A panel saw's suction channel ends inside a sheet cover. This part carries the dusty air from the channel's end plate out through the cover to a hose.

Distances run from the end plate's outer face.

- The end plate is 2 mm steel with a 136 mm round hole; the part is joined to it for good.
- The cover's wall lies from 468 to 470 mm, with a 144 mm hole on the same axis. The cover is slid on and off along that axis.
- The hose has a 140 mm bore, starts at 480 mm and begins to bend at 528 mm. Its band clamp needs at least 25 mm of grip.
- Air carries wood chips at about 20 m/s. No step may catch them.
- The hose may pull sideways with 100 N.
- 60 are needed a year.

The hose and the hole in the end plate ask for a pipe of 140 mm outside and 136 mm inside, so I take steel tube with a 2 mm wall. Its bore then runs on from the hole without a ledge for chips.

S235 welds to the end plate, and a square saw cut at each end is all the work there is.

The length is 510 mm. That puts 30 mm inside the hose, enough for the band clamp, and stops 18 mm before the hose bends. The pipe passes the cover with 2 mm all round, so the cover slides off over it; a flange or bead at the free end would take up that gap.

A 100 N pull at the end gives 51 N·m at the weld. With a section modulus of about 29,500 mm³ that is under 2 MPa, so the wall needs no support from the cover.

The model, in CadQuery:

```python
"""Dust spigot."""

import cadquery as cq

SHEET = 2  # covers
MID_Y = 1805  # the middle of the whole channel
CHANNEL_Y = (-940, 890)  # the first of the channel's three lengths
CHANNEL_END_Y = 2 * MID_Y - CHANNEL_Y[0]
DUST_PORT = 140
END_COVER_Y = (3980, 5020)

result = (
    cq.Workplane("XY")
    .circle(DUST_PORT / 2)
    .circle(DUST_PORT / 2 - SHEET)
    .extrude(END_COVER_Y[1] + 40 - CHANNEL_END_Y)
)
```
